Two of these steel cores, end to end, carry the magnets of a servo motor's rotor. Together they are 91 mm long, and we would like a single design for both. That makes 12,000 a year.

About the axis: the shaft's seat is 22.04 h6, with a 6 mm key whose top lies at 13.5 mm radius and which runs into both cores. Each core takes eight magnets, 13.8 mm wide, 45.2 long, flat underneath and 3.5 mm thick in the middle, thinning to 1.25 mm at the edges. Their crowns must lie at 22.6 mm radius. A band of 45.4 mm bore slides over everything afterwards.

The stator has twelve slots, so the rotor would cog every 15°. The two rows of magnets should stand 7.5° apart to cancel it. Peak torque is 12.5 N m over both cores.

If the magnet seats are turned by half of the 7.5° from the keyway, a core that is flipped over gives the other half. So the seats stand 3.75° off, and one press tool makes both rows.

The outline is constant along the axis, which suits pressing from iron powder and sintering; only the bore is then ground. Each core is 45.5 mm long.

The seats are flats at 19.1 mm radius, which puts the crowns of 3.5 mm magnets at 22.6. They are 14.1 mm wide, so a magnet has 0.15 mm a side for adhesive. The steel left standing between the seats keeps the magnets in their places and passes under the band.

The bore is 22.015 mm, a light press on the shaft. The keyway clears the key's top by 0.3 mm. The bore's chamfers end in a 0.2 mm flat, since the punch would otherwise have a feather edge.

The model, in FreeCAD:

```python
"""Rotor core. The second core is turned over on the key, which sets the rows apart."""

import math

import FreeCAD as App
import Part
from FreeCAD import Vector

LEAD_IN = 0.5
LAMINATIONS = 182
LAMINATION_T = 0.5
POLES, SKEW = 8, 7.5
SEAT_D = 22
SEAT_GRIP = 0.04
CORE_GRIP = 0.025
CORE_D = 41.8
CORE_FLAT = 19.1
MAGNET_W = 13.8
MAGNET_PLAY = 0.3
KEY_W = 6
KEY_HUB_DEPTH = 2.8
KEY_PLAY = 0.06
STACK_L = LAMINATIONS * LAMINATION_T
CORE_BORE = SEAT_D + SEAT_GRIP - CORE_GRIP


def rotor_core_outline():
    """Eight seats for the magnets, turned by half the skew from the keyway"""
    half_w = (MAGNET_W + MAGNET_PLAY) / 2
    corner = CORE_D / 2 / math.cos(math.pi / POLES)
    rim = corner - half_w * math.tan(math.pi / POLES)
    seat = [
        Vector(rim, -half_w, 0),
        Vector(CORE_FLAT, -half_w, 0),
        Vector(CORE_FLAT, half_w, 0),
        Vector(rim, half_w, 0),
    ]
    points = []
    for i in range(POLES):
        turn = App.Rotation(Vector(0, 0, 1), SKEW / 2 + i * 360 / POLES)
        points += [turn.multVec(p) for p in seat]
    return Part.Face(Part.makePolygon(points + [points[0]]))


def rotor_core_hole(bore):
    width = KEY_W + KEY_PLAY
    hole = Part.makeCylinder(bore / 2, STACK_L / 2)
    keyway = Part.makeBox(SEAT_D / 2 + KEY_HUB_DEPTH, width, STACK_L / 2, Vector(0, -width / 2, 0))
    return hole.fuse(keyway).removeSplitter()


def rotor_core_lead_in():
    """A chamfer that ends in a flat, so that the punch has no feather edge."""
    return Part.makeCone(SEAT_D / 2 + LEAD_IN + 0.2, SEAT_D / 2 + 0.2, LEAD_IN)


core = rotor_core_outline().extrude(Vector(0, 0, STACK_L / 2))
core = core.cut(rotor_core_hole(CORE_BORE))
lead_in = rotor_core_lead_in()
core = core.cut(lead_in)
core = core.cut(lead_in.rotated(Vector(0, 0, STACK_L / 4), Vector(1, 0, 0), 180))

result = core.removeSplitter()
Part.show(result)
```
